An iron wheel body, 122 mm in diameter and 30 wide, needs a tread that pulls a crane load by friction along the flat underside of an aluminium rail. At 47 rpm the wheel must run 22 m/min; it is pressed on with up to 1,000 N, may give about 2.5 mm, and must pull 250 N in either direction without slipping or creeping on the iron. It runs indoors in dust, stands pressed for hours, and is wanted 500 times a year.

Speed and wheel turns fix the diameter: 22 / (47 x π) = 0.149 m, so the tread is 150 mm and the rubber 14 mm thick. Natural rubber grips aluminium well. At 80 Shore A it is hard enough to stand under load and still flattens a little.

With 2.5 mm of squeeze the contact is about 38 mm long, so 1,000 N make 1,000 / (38 x 30) = 0.9 MPa.

The rubber is pressed and vulcanised on the primed iron, because a stretched-on ring could creep when the pull reverses. The mould parts round the middle of the tread and leaves a line there, 0.2 mm high. From the foot of this line the tread falls another 0.2 mm toward each side, so each half of the mould draws off easily. A shallow groove runs round each side close to the iron.

CAD program (FreeCAD, mm):

```python
"""Tyre. Vulcanised on the wheel centre; the mould parts round the middle of the tread, and leaves its line there."""

import math

import FreeCAD as App
import Part
from FreeCAD import Vector

WHEEL_D = 150
WHEEL_W = 30
RIM_D = 122


def section(points):
    """The section of a round piece, through corners (radius, z) or (radius, z, fillet), the first one sharp."""
    corners = [Vector(p[0], 0, p[1]) for p in points]
    edges = []
    last = corners[0]
    for i in range(1, len(points)):
        corner = corners[i]
        if len(points[i]) > 2:
            radius = points[i][2]
            to_last = (corners[i - 1] - corner).normalize()
            to_next = (corners[(i + 1) % len(corners)] - corner).normalize()
            half_angle = to_last.getAngle(to_next) / 2
            setback = radius / math.tan(half_angle)
            start = corner + to_last * setback
            end = corner + to_next * setback
            inward = (to_last + to_next).normalize()
            middle = corner + inward * (radius / math.sin(half_angle) - radius)
            edges.append(Part.LineSegment(last, start).toShape())
            edges.append(Part.Arc(start, middle, end).toShape())
            last = end
        else:
            edges.append(Part.LineSegment(last, corner).toShape())
            last = corner
    edges.append(Part.LineSegment(last, corners[0]).toShape())
    return Part.Face(Part.Wire(edges))


rim, tread, half = RIM_D / 2, WHEEL_D / 2, WHEEL_W / 2
upper = [
    (tread, 0.25),
    (tread - 0.2, 0.5),
    (tread - 0.4, half - 1, 1),
    (rim + 3.5, half),
    (rim + 2.5, half - 0.8),
    (rim + 1.5, half - 0.8),
    (rim + 1, half),
    (rim, half),
]
lower = [(p[0], -p[1]) + p[2:] for p in reversed(upper)]

result = section(upper + lower).revolve(Vector(0, 0, 0), Vector(0, 0, 1), 360)
Part.show(result)
```
